Between elbow and wrist, a welding robot needs a light hollow link.

- At the elbow end it meets a shoulder of Ø92, at the wrist end one of Ø84; the outside should run flush into both. The shoulders are 663.5 mm apart.
- At each end a lap 30 mm long, turned to suit the link's bore, is bonded in. The adhesive tolerates a few tenths of a millimetre.
- The elbow drive bends the wide end with 217 N m at peak.
- Every gram loads the elbow and shoulder motors: 1.2 kg at most.
- Cables pass inside, so nothing sharp may remain there.
- The maker's lathe stops at 500 mm. 400 links a year don't justify a special drawing tool.

The two shoulders differ by 8 mm, so a flush link is a cone. It is too long to turn, and stock tube is parallel. I cut a flat blank by laser, roll it to a cone and weld one seam.

Sheet 5052-H32 rolls and welds well. With a 2 mm wall the wide end sees 217,000 / 12,450 = 17 MPa, far below the yield strength even of metal softened by the weld. The link weighs about 0.96 kg.

Rolled ends are never quite round. Both are sized on a mandrel after welding, and the adhesive takes up what remains. The weld is dressed, so that it neither cuts cables nor stands in the way of the laps. The taper is even from end to end, which keeps the rolling to equal steps. There are no holes: all screws sit in the end pieces.

The part in FreeCAD (millimetres):

```python
"""Forearm tube."""

import FreeCAD as App
import Part
from FreeCAD import Vector

FOREARM = 820  # J3 to J4
BAND_LIP = 1  # keeps a band in its groove


class Seam:
    """A spigot in a socket, clocked by two radial dowels and held by radial countersunk screws. Flange sealant closes the shoulder, a black band the screws."""

    def __init__(self, d, rim, band):
        self.d = d
        self.rim = rim  # from the seam to the band
        self.band = band

    depth = property(lambda s: s.rim + s.band + BAND_LIP)


FOREARM_SEAM = Seam(d=92, rim=4.5, band=11)
SMALL_SEAM = Seam(d=84, rim=4.5, band=8)
SMALL_SHOULDER = 50  # of the side port
FOREARM_WALL = 2  # the weld is dressed inside, and both ends are sized on a mandrel
ELBOW_SHOULDER = 76.5

FOREARM_LENGTH = FOREARM - ELBOW_SHOULDER - FOREARM_SEAM.depth - SMALL_SHOULDER - SMALL_SEAM.depth

wide, slim = FOREARM_SEAM.d / 2, SMALL_SEAM.d / 2
outside = Part.makeCone(wide, slim, FOREARM_LENGTH)
inside = Part.makeCone(wide - FOREARM_WALL, slim - FOREARM_WALL, FOREARM_LENGTH)

result = outside.cut(inside)
Part.show(result)
```
